Painting robot's fixed base, in solvent vapour. 600 a year. Heights from the floor, radii from the turning axis, in mm.

- Floor: four M20 screws on a 416 square.
- Joint: fixed flange 269.8 across, face at 258, twelve M16 threads and, 75° left, an 8 mm dowel on a 220 circle. A cable flange, 106 across, hangs 6 below. A body 330 across turns above 266, a neck 402 across above 278.
- Rear: cable plate 336 × 210, seat 240 behind the axis, centre at 138; M6 screws at (±156, ±93), (±52, ±93), (±156, 0). Equipment 282 × 150 passes in.
- Underneath: cover 296 across, eight M6 on a 278 circle.
- Stop, 45° right of front: a buffer 60 across circles at radius 234, height 257 to 302, its ear up to 322 and its post's head, 42 across, down to 254. Contact 162 to 168° from mid travel, 7,840 Nm. The column passes at 358.
- Inside: purge air. Under the roof, an M5 earth stud 40 behind the axis and 66 right, and a cable bracket on two M6, 54 and 70 behind and 44 left.
- Also: four M12 jacking screws through the foot, 181 ahead of and behind the axis and 225 to each side; an M12 pointer in the stop's outer face, at height 287 and 22 from its middle, on the side away from the front; a zero mark on the left at 266, below the neck's.

The base must be a closed air room, a stiff seat for the joint and a stop, all in one piece. At 600 a year that suits a sand casting in iron round a single core.

Walls are about 12 mm, 14 at the upright rear face that takes the cable plate's threads. The others slope inward to the roof, which also lets the pattern draw. The foot is 488 mm square and relieved by 22 mm between its corners, so it touches the floor with four pads. Cut-back corners leave room for the anchor screws.

The joint sits in a 270 mm seat, 6 mm deep, with 28 mm of iron under it for the M16 screws. These go in from below, through the 256 mm bottom opening. The M6 holes of the cable plate and the bottom cover run through into the air room, so their screws are set in sealing compound.

The stop is cast on. At the ear, 7,840 Nm is 33.5 kN; 40 mm above the root this gives about 66 MPa in a section of 25 × 69 mm. Peaks in the corners are estimated near 200 MPa and need a test. The pointer's M12 hole pierces the stop 25 mm below the force; the section left there also bears about 66 MPa at its edge, before the thread's own peak, so the test must cover it too.

CAD program (build123d, mm):

```python
"""Pedestal."""

import math
from dataclasses import dataclass
from functools import cache
from build123d import *

def sin(angle):
    return math.sin(math.radians(angle))


def cos(angle):
    return math.cos(math.radians(angle))


def tan(angle):
    return math.tan(math.radians(angle))


def polar(radius, angle, x=0, y=0):
    return x + radius * cos(angle), y + radius * sin(angle)


def ring(diameter, count, first=0, x=0, y=0):
    return [polar(diameter / 2, first + 360 * k / count, x, y) for k in range(count)]


def corners(dx, dy, x=0, y=0):
    return [(x + i * dx, y + j * dy) for i, j in ((1, 1), (-1, 1), (-1, -1), (1, -1))]


def across_x(half):
    return half + [(x, -y) for x, y in reversed(half) if y]


def across_y(half):
    return half + [(-x, y) for x, y in reversed(half) if x]


def top(z):
    return Plane.XY.offset(z)


def under(z):
    return Plane((0, 0, z), (1, 0, 0), (0, 0, -1))


def around(radius, angle, z):
    return Plane((*polar(radius, angle), z), (0, 0, 1), (*polar(1, angle), 0))


def steps(z, *lengths):
    """A stepped outline as (radius, z), from z onward; each length is (diameter, the z where it ends)."""
    points = []
    for diameter, end in lengths:
        points += [(diameter / 2, z), (diameter / 2, end)]
        z = end
    return points


@dataclass
class Holes:
    """Like holes in one face. thread is the tapped depth, head a counterbore's diameter and depth."""
    face: Plane
    spots: list
    d: float
    depth: float
    through: bool = True
    thread: float = 0
    head: tuple = ()
    countersink: float = 0
    reamed: bool = False

    @property
    def drill(self):
        return THREADS[self.d][1] if self.thread else self.d


def tapped(face, spots, size, thread, depth=0):
    return Holes(face, spots, size, depth or math.ceil(thread + 3 * THREADS[size][0]), False, thread)


def tapped_through(face, spots, size, depth):
    return Holes(face, spots, size, depth, True, depth)


def cleared(face, spots, size, depth, head=()):
    return Holes(face, spots, CLEARANCE[size], depth, head=head)


def reamed(face, spots, size, depth, through=False):
    return Holes(face, spots, size, depth, through, reamed=True)


def zero_mark(face, spot=(0, 0)):
    """One of a pair of dimples that stand opposite each other at an axis' zero."""
    return Holes(face, [spot], *ZERO_MARK, False)


@dataclass(frozen=True)
class Drive:
    """A main joint. z runs from the reducer's output face toward the motor, x from the axis toward the motor."""
    carrier: float
    body: float
    flange: float
    flange_from: float
    flange_to: float
    length: float
    case_screws: tuple  # size, count, circle
    carrier_screws: tuple
    lid_screws: tuple  # size, circle, angles
    tube: float
    teeth: int
    ratio: float

    @property
    def offset(self):
        return MAIN_MODULE * (self.teeth + MAIN_PINION_TEETH) / 2

    @property
    def case_spots(self):
        return ring(self.case_screws[2], self.case_screws[1])

    @property
    def carrier_spots(self):
        return ring(self.carrier_screws[2], self.carrier_screws[1])

    @property
    def dowel_spots(self):
        return ring(self.lid_screws[1], 2, CASE_DOWEL_ANGLE)

    @property
    def case_dowel(self):
        return polar(self.case_screws[2] / 2, 180 / self.case_screws[1])

    @property
    def carrier_dowel(self):
        return polar(self.carrier_screws[2] / 2, 90 - 180 / self.carrier_screws[1])

    @property
    def ring_bore(self):
        return self.carrier + 2

    @property
    def lid_spots(self):
        return [polar(self.lid_screws[1] / 2, a) for a in self.lid_screws[2]]


G1_8, G1_4 = 9.728, 13.157
THREADS = {3: (0.5, 2.5), 4: (0.7, 3.3), 5: (0.8, 4.2), 6: (1, 5), 8: (1.25, 6.8), 10: (1.5, 8.5), 12: (1.75, 10.2),
           16: (2, 14), 20: (2.5, 17.5), G1_8: (0.907, 8.8), G1_4: (1.337, 11.8)}
CLEARANCE = {3: 3.4, 4: 4.5, 5: 5.5, 6: 6.6, 8: 9, 10: 11, 12: 13.5, 16: 17.5, 20: 22}
DRAFT = 1.2
LEAD = (0.5, 45)
ZERO_MARK = (2, 1.5)
JOINT_DOWEL, DOWEL_HOLE = (8, 20), 11  # a pilot centres each side of a reducer, and one dowel sets its angle
SPOT_FACE = 2
EARTH_HOLE = (5, 12, 14)
MAIN_MODULE, MAIN_PINION_TEETH = 2.5, 20
LARGE = Drive(270, 330, 376, 35, 75, 108, (12, 16, 353), (16, 12, 220), (8, 304, (42, 72, 180, 215, 250, 285, 318)), 70, 76, 35.6)
CASE_DOWEL_ANGLE = 88
WASHERS = {10: (20, 10.5, 2), 16: (30, 17, 3)}  # ISO 7089
WAIST_FACE = 258
DOG_ANGLE, DOG_RADIUS, DOG, DOG_FROM, DOG_TOP = -45, 219, (28, 72, 5), 210, 348
DOG_STEP, DOG_BEVEL = 296, 11  # over the step the dog narrows toward the neck, which leaves the buffer its stroke before the ear's root lands
DOG_WEB = 34  # ties the dog to the reducer's boss under the neck
FOOT, FOOT_HEIGHT, FOOT_CORNER, FOOT_EDGE = 244, 28, 12, 1.5
FOOT_RELIEF, RELIEF_X, RELIEF_Y = 22, (-116, 88), 125
PEDESTAL_TOP = 250
PEDESTAL_ROWS = [  # height, half outline
    (FOOT_RELIEF, [(-240, -177), (-208, -177), (-141, -244), (141, -244), (244, -141)]),
    (85, [(-240, -175), (-207, -175), (-140, -242), (140, -242), (242, -140)]),
    (PEDESTAL_TOP, [(-240, -171), (-206, -171), (-177, -200), (118, -200), (200, -118)])]
PEDESTAL_ROOM = [
    (36, [(-226, -164), (-202, -164), (-135, -231), (135, -231), (231, -135)]),
    (85, [(-226, -163), (-202, -163), (-135, -230), (135, -230), (230, -135)]),
    (230, [(-226, -160), (-201, -160), (-168, -193), (115, -193), (193, -115)])]
PEDESTAL_REAR, PEDESTAL_FLOOR, PEDESTAL_CEILING = PEDESTAL_ROWS[0][1][0][0], PEDESTAL_ROOM[0][0], PEDESTAL_ROOM[-1][0]
PEDESTAL_BOSS, PEDESTAL_BOSS_TOP, CARRIER_SEAT = 366, 272, 6
HATCH = 256
HATCH_PLATE = 296
HATCH_FACE = 24
HATCH_SPOTS = ring(278, 8, 22.5)
ANCHOR = 208
ENTRY_FACE = Plane((PEDESTAL_REAR, 0, 138), (0, -1, 0), (-1, 0, 0))
ENTRY_WINDOW = (290, 160, 15)
ENTRY_SPOTS = corners(156, 93) + corners(52, 93) + across_y([(156, 0)])
POINTER = 12
PEDESTAL_HOLES = {
    "anchors": cleared(top(FOOT_HEIGHT), corners(ANCHOR, ANCHOR), 20, FOOT_HEIGHT),
    "jacks": tapped_through(top(FOOT_HEIGHT), corners(181, 225), 12, FOOT_HEIGHT),
    "carrier": cleared(under(PEDESTAL_CEILING), LARGE.carrier_spots, 16, WAIST_FACE - PEDESTAL_CEILING, (WASHERS[16][0] + 2, SPOT_FACE)),
    "dowel": reamed(top(WAIST_FACE), [LARGE.carrier_dowel], JOINT_DOWEL[0], DOWEL_HOLE),
    "mark": zero_mark(around(PEDESTAL_BOSS / 2 - 0.5, 90, PEDESTAL_BOSS_TOP - 6)),
    "hatch": tapped_through(under(HATCH_FACE), HATCH_SPOTS, 6, PEDESTAL_FLOOR - HATCH_FACE),
    "bracket": tapped(under(PEDESTAL_CEILING), [(-70, -44), (-54, -44)], 6, 12),
    "earth": tapped(under(PEDESTAL_CEILING), [(-40, 66)], *EARTH_HOLE),
    "pointer": tapped_through(around(DOG_RADIUS + DOG[0] / 2 - 1.5, DOG_ANGLE, 287), [(0, 22)], POINTER, DOG[0] - 3),
    "entry": tapped(ENTRY_FACE, ENTRY_SPOTS, 6, 18)}


def outline(points, plane=Plane.XY):
    return plane * Face(Wire.make_polygon([Vector(*p) for p in points]))


def turned(points, plane=Plane.XY, mode=Mode.ADD):
    revolve(plane * outline(points, Plane.XZ), Axis(plane.origin, plane.z_dir), mode=mode)


def disc(diameter, start, end, plane=Plane.XY, at=(0, 0), mode=Mode.ADD):
    with Locations(plane.location * Pos(*at, (start + end) / 2)):
        Cylinder(diameter / 2, abs(end - start), mode=mode)


def bore(diameter, start, end, plane=Plane.XY, at=(0, 0)):
    disc(diameter, start, end, plane, at, Mode.SUBTRACT)


def seat(diameter, mouth, floor, plane=Plane.XY, at=(0, 0), lead=LEAD):
    """A bore with a lead-in at its mouth."""
    radius, inward = diameter / 2, math.copysign(lead[0] / tan(lead[1]), floor - mouth)
    turned([(0, mouth), (radius + lead[0], mouth), (radius, mouth + inward), (radius, floor), (0, floor)], Plane(plane.location * Pos(*at)), Mode.SUBTRACT)


def boss(diameter, start, end, plane=Plane.XY, at=(0, 0), draft=3):
    """A round boss with draft, of this diameter at its start."""
    turned([(0, start), (diameter / 2, start), (diameter / 2 - abs(end - start) * tan(draft), end), (0, end)], Plane(plane.location * Pos(*at)))


def rounded(size, plane=Plane.XY, at=(0, 0)):
    with BuildSketch(plane) as sketch:
        with Locations(at):
            RectangleRounded(*size)
    return sketch.sketch.face()


def drill(*patterns):
    for holes in patterns:
        lengths = [(holes.head[0], -holes.head[1])] if holes.head else []
        lengths += [(holes.d, -holes.thread)] if holes.thread else []
        lengths += [(holes.drill, -holes.depth)] if holes.depth > holes.thread else []
        wall = steps(0, *lengths)
        if holes.countersink:
            wall[:1] = [(holes.countersink / 2, 0), (holes.d / 2, (holes.d - holes.countersink) / 2)]
        cutter = Solid.revolve(outline([(0, 0.5), (wall[0][0], 0.5), *wall[not holes.countersink:], (0, -holes.depth)], Plane.XZ), 360, Axis.Z)
        with Locations(*[holes.face.location * Pos(*spot) for spot in holes.spots]):
            add(cutter, mode=Mode.SUBTRACT)


def faceted(rows):
    return Solid.make_loft([outline(across_x(half), top(z)).outer_wire() for z, half in rows], ruled=True)


def stop_dog():
    """The waist's dog, standing on the x axis."""
    with BuildPart() as dog:
        with BuildSketch(top(DOG_FROM)) as head:
            with Locations((DOG_RADIUS, 0)):
                Trapezoid(DOG[1], DOG[0], 90 - DOG_BEVEL, rotation=90)
            fillet(head.vertices(), DOG[2])
        extrude(head.sketch, DOG_TOP - DOG_FROM, taper=DRAFT)
        extrude(rounded(DOG, top(DOG_FROM), (DOG_RADIUS, 0)), DOG_STEP - DOG_FROM, taper=DRAFT)
        extrude(rounded((DOG[0] + DOG_WEB, *DOG[1:]), top(DOG_FROM), (DOG_RADIUS - DOG_WEB / 2, 0)), PEDESTAL_BOSS_TOP - DOG_FROM, taper=DRAFT)
        fillet(dog.edges().filter_by(Plane.XY).filter_by_position(Axis.Z, PEDESTAL_TOP, DOG_STEP - 1).sort_by(Axis.X)[-3:], DOG[2])
    return dog.part


@cache
def pedestal_skin():
    with BuildPart() as skin:
        add(faceted(PEDESTAL_ROWS))
        fillet(skin.faces().sort_by(Axis.Z)[-1].edges().filter_by(lambda e: e.center().X > PEDESTAL_REAR + 1), 4)
        plate = rounded((2 * FOOT, 2 * FOOT, FOOT_CORNER), top(FOOT_RELIEF))
        extrude(plate, FOOT_HEIGHT - FOOT_RELIEF, taper=3)
        extrude(plate, -FOOT_RELIEF, taper=DRAFT)
        chamfer(skin.faces().sort_by(Axis.Z)[0].edges(), FOOT_EDGE)
        for plane, (start, end) in ((Plane.XZ, RELIEF_X), (Plane.YZ, (-RELIEF_Y, RELIEF_Y))):
            relief = outline([(start - 12, 0), (end + 12, 0), (end, FOOT_RELIEF), (start, FOOT_RELIEF)], plane)
            extrude(relief, 2 * FOOT, both=True, mode=Mode.SUBTRACT)
        boss(PEDESTAL_BOSS, PEDESTAL_TOP, PEDESTAL_BOSS_TOP)
        add(stop_dog().rotate(Axis.Z, DOG_ANGLE))
    return skin.part


@cache
def pedestal_room():
    with BuildPart() as room:
        add(faceted(PEDESTAL_ROOM))
        fillet(room.faces().filter_by(Axis.Z).edges(), 5)
        disc(HATCH, FOOT_RELIEF, PEDESTAL_FLOOR)
        extrude(rounded(ENTRY_WINDOW, ENTRY_FACE), 20, both=True)
    return room.part


with BuildPart() as pedestal:
    add(pedestal_skin())
    add(pedestal_room(), mode=Mode.SUBTRACT)
    bore(HATCH_PLATE + 4, 0, HATCH_FACE)
    bore(LARGE.body + 6, WAIST_FACE + CARRIER_SEAT, PEDESTAL_BOSS_TOP)
    seat(LARGE.carrier, WAIST_FACE + CARRIER_SEAT, WAIST_FACE)
    bore(LARGE.tube + 40, PEDESTAL_CEILING, WAIST_FACE)
    drill(*PEDESTAL_HOLES.values())

result = pedestal.part
```
